Two cushions hold a 3 kg battery pack by its large faces, one below and one above; make them the same piece. We use 1,200 a year.

The pack's face is 168 x 135 mm. Below it is a flat steel floor, above it a steel tray, each 6.75 mm from the pack. A pull strap of webbing, 25 mm wide and 1 mm thick, is taped round the pack lengthwise and runs along the middle of both faces, between pack and cushions. From the pad's centre, four screw heads stick out of the tray at (±35, ±25), 5.6 across and 2.4 high. They must not press on the pack.

In a knock of 5 g the pack pushes with 147 N and must stay held. Together the cushions should push the tray with no more than 420 N, or it bows too far. The space is closed and mostly dry. Each cushion must stay on its steel face when the pack is lifted out.

The pad must still press after years in place, so it starts thicker than its gap: 10 mm of soft closed-cell foam, squeezed to 6.75, or by a third.

An area of 100 x 90 less the holes is about 8,500 mm². The strap crosses 100 x 25 of it, or 2,500 mm², and squeezes the foam there to 5.75. At 40 kPa, which is what I expect of this foam at a third, the other 6,000 mm² push with 240 N. Under the strap I expect about 60 kPa, as the air shut in the cells stiffens the foam, and that adds 150 N. The pad so pushes with about 390 N. That is more than twice the 147 N of the knock, and 30 N under the tray's limit. A pad 110 mm long would push with about 430 N, 10 N over the limit. The force should be measured on the chosen foam.

Four 12 mm holes clear the screw heads with room for placing by hand. The lower pad doesn't need them, but has them so that one piece serves both places. It is die cut from self-adhesive sheet, with 5 mm corners.

The part in CadQuery (millimetres):

```python
"""Battery pad."""

import cadquery as cq

PAD_L, PAD_W, PAD_HOLE = 100, 90, 12  # under and over the pack; soft closed-cell foam, about 390 N when squeezed
PAD_T = 10
BOX_CORNER = 5
BOARD_INSET = 5
WAVE_SIZE, WAVE_AT = (80, 60), (0, 0)


def corners(x, y, centre=(0, 0)):
    return [(centre[0] + i * x, centre[1] + j * y) for i, j in ((1, 1), (-1, 1), (-1, -1), (1, -1))]


def board_holes(size, centre=(0, 0)):
    return corners(size[0] / 2 - BOARD_INSET, size[1] / 2 - BOARD_INSET, centre)


PAD_HOLES = board_holes(WAVE_SIZE, WAVE_AT)  # the upper pad clears the screws under the wave board; the lower one is the same piece

pad = (
    cq.Workplane("XY")
    .rect(PAD_L, PAD_W)
    .extrude(PAD_T)
    .edges("|Z")
    .fillet(BOX_CORNER)
    .faces(">Z")
    .workplane(origin=(0, 0, PAD_T))
    .pushPoints(PAD_HOLES)
    .hole(PAD_HOLE)
)

result = pad
```
